Inside a 21.6 V battery pack, two 18650 cells stand side by side with their axes 19.6 mm apart and opposite poles facing the same way, and this part connects them in series. It carries 4 A lasting and 10 A for seconds, must be spot-welded to the 6.6 mm plus pole of one cell and the flat steel base of the other, and takes one thin sensing wire; an insulating ring with a 10.5 mm bore already protects the plus end. Foam presses on its outer side, and 4,000 are needed a year.

A flat strip is enough, because both weld faces lie in one plane. I make it 27.6 mm long and 8 mm wide, which reaches 4 mm past each cell's axis and covers the whole 6.6 mm pole with room for the weld electrodes.

Copper would conduct better, but it draws the heat away from a spot weld. Nickel silver welds readily to steel, and its resistance is acceptable here. At 0.3 mm thick, the 19.6 mm between the poles has about 2.4 milliohm. That gives 4² × 0.0024 = 0.04 W at the lasting current and 0.24 W at 10 A.

The part is blanked from strip in one stroke with no bends. Its corners have a 2 mm radius, so they do not cut the foam or the sensing wire.

CAD program (FreeCAD, mm):

```python
"""Cell link."""

import FreeCAD as App
import Part
from FreeCAD import Vector

CELL_PITCH = 19.6
STRIP_T = 0.3
STRIP_W = 8
CORNER_R = 2

length = CELL_PITCH + STRIP_W
strip = Part.makeBox(length, STRIP_W, STRIP_T, Vector(-length / 2, -STRIP_W / 2, 0))
upright = [e for e in strip.Edges
           if abs(e.Vertexes[0].Z - e.Vertexes[-1].Z) > STRIP_T / 2]

result = strip.makeFillet(CORNER_R, upright)
Part.show(result)
```
